Under a robot's disinfectant tank, leaks and overflow must be caught and led away from the electronics below. One tray each, 300 a year.

Datum: centre of the frame plate's top face; y to the rear.
- The tank, 236 × 280 mm in plan and centred, stands in the tray with its underside 3 mm above the plate. Full, it weighs about 210 N.
- Its rear fittings, all but the drain's outlet, lie within x ±62 and y 166.6, and may drip.
- A 25 mm polypropylene drain tube must join tightly at (0, 152), over a 28 mm hole in the plate.
- Frame profiles stand 250.3 mm apart, between y ±49 and ±70.
- At the rear, a gap 164 mm wide runs back to y 171.
- The tank slides in from the rear over the rim. Its drain fitting crosses the rear edge 26 mm above the plate.
- Liquid: hydrogen peroxide or hypochlorous acid.

Polypropylene resists both liquids and can be welded to a drain tube. A shallow tray at this volume is vacuum formed from sheet, in a hollow tool, with a 3 mm nominal wall. The floor's thickness sets the tank's height.

The plan is 248 × 292 mm, which leaves 3 mm round the tank at the floor. The sides lean out 1.5° for release. At the rim the tray is about 249 mm wide and still passes between the profiles. A bay 160 mm wide extends it to y 170, under the fittings.

The rim is 18 mm high. That holds 15 mm of liquid above the floor, stays below the drain fitting, and asks for only a small lift when the tank comes out. Floor edges are rounded to 6 mm outside, so the sheet does not thin sharply there. The 25 mm drain hole is drilled in the bay.

The model, in build123d:

```python
"""Drip tray."""

from functools import cache
from build123d import *

WALL = 3
DRAFT = 1.5
DRIP, DRIP_BAY, DRIP_H, DRIP_R = (248, 292, 21), (160, 170, 10), 18, 6  # the bay under the tank's fittings: width, rear edge, corner radius
SPOUT_AT = (0, 152)
SPOUT_D = 25
CUT = Mode.SUBTRACT
LOW = (Align.CENTER, Align.CENTER, Align.MIN)


def pair(x, y):
    return [(x, y), (-x, y)]


def discs(points, d, z0, z1, mode=Mode.ADD, frame=Location()):
    with Locations(*(frame * Pos(x, y, z0) for x, y in points)):
        Cylinder(d / 2, z1 - z0, align=LOW, mode=mode)


def holes(points, d, z0, z1, frame=Location()):
    discs(points, d, z0, z1, CUT, frame)


RUN_OUT = 20


@cache
def drip_body(off=0):
    with BuildPart() as body:
        with BuildSketch(Plane.XY.offset(off)) as plan:
            RectangleRounded(DRIP[0] - 2 * off, DRIP[1] - 2 * off, DRIP[2] - off)
            RectangleRounded(DRIP_BAY[0] - 2 * off, DRIP_BAY[1] - off, DRIP_BAY[2] - off, align=(Align.CENTER, Align.MIN))
            fillet([plan.vertices().sort_by_distance(corner)[0] for corner in pair(DRIP_BAY[0] / 2 - off, DRIP[1] / 2 - off)], DRIP_BAY[2] + off)
        extrude(amount=DRIP_H + RUN_OUT, taper=-DRAFT)
        fillet(body.edges().group_by(Axis.Z)[0], DRIP_R - off)
    return body.part


with BuildPart() as tray:
    add(drip_body())
    add(drip_body(WALL), mode=CUT)
    split(bisect_by=Plane.XY.offset(DRIP_H), keep=Keep.BOTTOM)
    holes([SPOUT_AT], SPOUT_D, 0, 2 * WALL)

result = tray.part
```
